Under the floor of a 2,200 W kettle, heat from a ring-shaped element must reach the water over a wide area. The floor is 0.5 mm stainless, flat out to a radius of 63 mm. The element is a 10 mm tube with a flat top, on a 50 mm radius, open for 80 degrees at the rear. Both are to be brazed to this part.

Measured from the centre:
- A steam tube passes 46.5 mm to the rear. Its rubber seal has a flange 15.2 mm across, which must bear on the floor itself.
- The control hangs on three M3 studs at a 29 mm radius, the first at the front. An earth stud stands 34 mm to one side. All four are clinched into this part, their heads flush under the floor.
- The control's two dry-boil discs rest against the underside and must sense its temperature quickly.

200,000 a year.

Steel 0.5 mm thick conducts poorly sideways, so the ring would heat only the strip above it. A 2 mm aluminium disc carries about forty times as much heat sideways as that floor. At 120 mm across it reaches 5 mm beyond the element and stays on the flat of the floor. Averaged over the disc, the load is 2,200 W / 113 cm² = 19.5 W/cm². Over the element it is higher: when the water boils, heat runs only some 6 mm sideways in the disc before it goes up through the floor. In effect a band about 20 mm wide and 244 mm long takes it all, at 2,200 W / 49 cm² = roughly 45 W/cm². That is still well below the 100 W/cm² or so at which steam would blanket the floor.

The alloy is 3003, which brazes well. The disc is left flat and plain, so the dry-boil discs touch it anywhere.

A 17 mm hole at the rear clears the seal's flange by 0.9 mm all round and leaves 5 mm of metal to the rim. It falls in the element's gap. Four 3 mm holes take the studs. Every hole is wider than the sheet is thick, so one compound die cuts holes and outline in a single stroke, which keeps them true to each other.

The part in CadQuery (millimetres):

```python
"""Heat spreader."""

import cadquery as cq

SPREADER_R = 60
SPREADER_T = 2
STEAM_X = -46.5
GROMMET_HOLE = 11
STUD_R = 29
EARTH_STUD = (0, 34)

result = (
    cq.Workplane("XY")
    .circle(SPREADER_R)
    .pushPoints([(STEAM_X, 0)])
    .circle(GROMMET_HOLE / 2 + 3)
    .polarArray(STUD_R, 0, 360, 3)
    .circle(1.5)
    .pushPoints([EARTH_STUD])
    .circle(1.5)
    .extrude(SPREADER_T)
)
```
